- Target that tells an inductive switch that a gripper jaw is closed. It is also the nut that sets the switch point.
- Datum: the floor of the jaw's guide, 0.04 mm under the jaw's sole, and the jaw's outer end face.
- Spindle: M5 x 0.8, axis 6 mm above the guide's floor, parallel to the travel.
- Nest in the jaw: 12 to 43.5 mm from the end face, 20 mm wide, from 15 mm on the spindle's side of the switch's track to 5 mm beyond it; roof at 10.06 mm.
- The track's centre lies 10 mm beside the spindle. Towards the end face it continues as a channel 10 mm wide, with its roof at 10.06 mm, dropping to 6 mm for the last 2.5 mm. The corners of nest and channel are R3.2.
- Switch: 8 mm across, range 2 mm, face 0.6 mm below the guide's floor, 2.5 mm inside the end face when closed. It must see nothing as the jaw moves outward, 35 mm in all.
- Hand adjustment only; grease, some coolant; 150 a year.

The switch sits near the jaw's end, beyond the nest, so the nut has to reach out to it. The nut is 10 x 19.88 x 8 mm and fills the nest with 0.06 mm of play at each side, which stops it turning or rocking on the thread.

From it a tongue, 9.6 mm wide, runs along the track. It is 4 mm thick and lies high, with its underside 6 mm above the guide's floor. At its end a flag hangs down, with an 8 mm long land 0.5 mm above the guide's floor. The switch therefore sees steel at 1.1 mm when the jaw is closed, and nothing in front of it nearer than 6.6 mm once the flag has passed.

The flag's top stays 0.2 mm under the low end of the channel. An R2.5 root joins tongue and nut. Free-cutting steel is magnetic and mills and taps easily; the loads ask for nothing stronger.

The part in OpenSCAD (millimetres):

```openscad
/*
Switch block closed.

x = 0 is the nut's middle, 20 inside the jaw's end face, and x runs outward; y = 0 is the track's centre;
z = 0 lies 2 above the guide's floor.
*/

$fn = 96;

JAW_END = 141.5;
// The switch's track: but for a block's land, no metal is within 6.6 of its face
NOTCH_W = 10;
NOTCH_H = 6;
SPINDLE_Y = -10;
SPINDLE_Z = 6;
BLOCK_L = 10;
BLOCK_H = 8;
BLOCK_R = 3.2;
BLOCK_PLAY = 0.06;  // to the nest's walls and roof, which keep a block from rocking
BLOCK_Z = SPINDLE_Z - BLOCK_H / 2;
NEST_Y = [-15, NOTCH_W / 2];
SPINDLE_D = 5;
TONGUE_ROOM = 0.2;
TONGUE_ROOT_R = 2.5;
TONGUE_W = NOTCH_W - 2 * TONGUE_ROOM;
// The face that the proximity switch sees, 1.1 away
LAND_L = 8;
LAND_H = 1.5;
BLOCK_CLOSED_X = 121.5;
TONGUE_L = 15.5;
FLAG_END = JAW_END - BLOCK_CLOSED_X;
TONGUE_Z = NOTCH_H - BLOCK_Z;
eps = 0.01;

module rounded(size, r) {
    offset(r = r) offset(delta = -r) square(size);
}

module block_outline() {
    translate([-BLOCK_L / 2, NEST_Y[0] + BLOCK_PLAY])
        rounded([BLOCK_L, NEST_Y[1] - NEST_Y[0] - 2 * BLOCK_PLAY], BLOCK_R);
}

// The block with the tongue that runs along the track
module tongue_outline() {
    block_outline();

    // The tongue's inner end is buried in the block
    translate([-BLOCK_R, -TONGUE_W / 2])
        rounded([TONGUE_L + BLOCK_R, TONGUE_W], BLOCK_R);

    // Fillet at the tongue's root
    translate([BLOCK_L / 2 + TONGUE_ROOT_R, -TONGUE_W / 2 - TONGUE_ROOT_R])
        difference() {
            translate([-TONGUE_ROOT_R - eps, 0])
                square(TONGUE_ROOT_R + eps);
            circle(TONGUE_ROOT_R);
        }
}

// The nut on the spindle; z = 0 is its sole
module nut() {
    difference() {
        linear_extrude(BLOCK_H) tongue_outline();
        translate([0, SPINDLE_Y, BLOCK_H / 2])
            rotate([0, 90, 0])
                cylinder(d = SPINDLE_D, h = BLOCK_L + 2, center = true);
    }
}

// The flag at the tongue's end; the land stands out below the sole
module flag() {
    translate([FLAG_END - LAND_L, -TONGUE_W / 2, -LAND_H])
        cube([LAND_L, TONGUE_W, LAND_H + TONGUE_Z - TONGUE_ROOM]);
}

union() {
    difference() {
        nut();
        // Behind the flag, nut and tongue bridge the track
        translate([-LAND_L, -NOTCH_W / 2, -eps])
            cube([FLAG_END, NOTCH_W, TONGUE_Z + eps]);
    }
    flag();
}
```
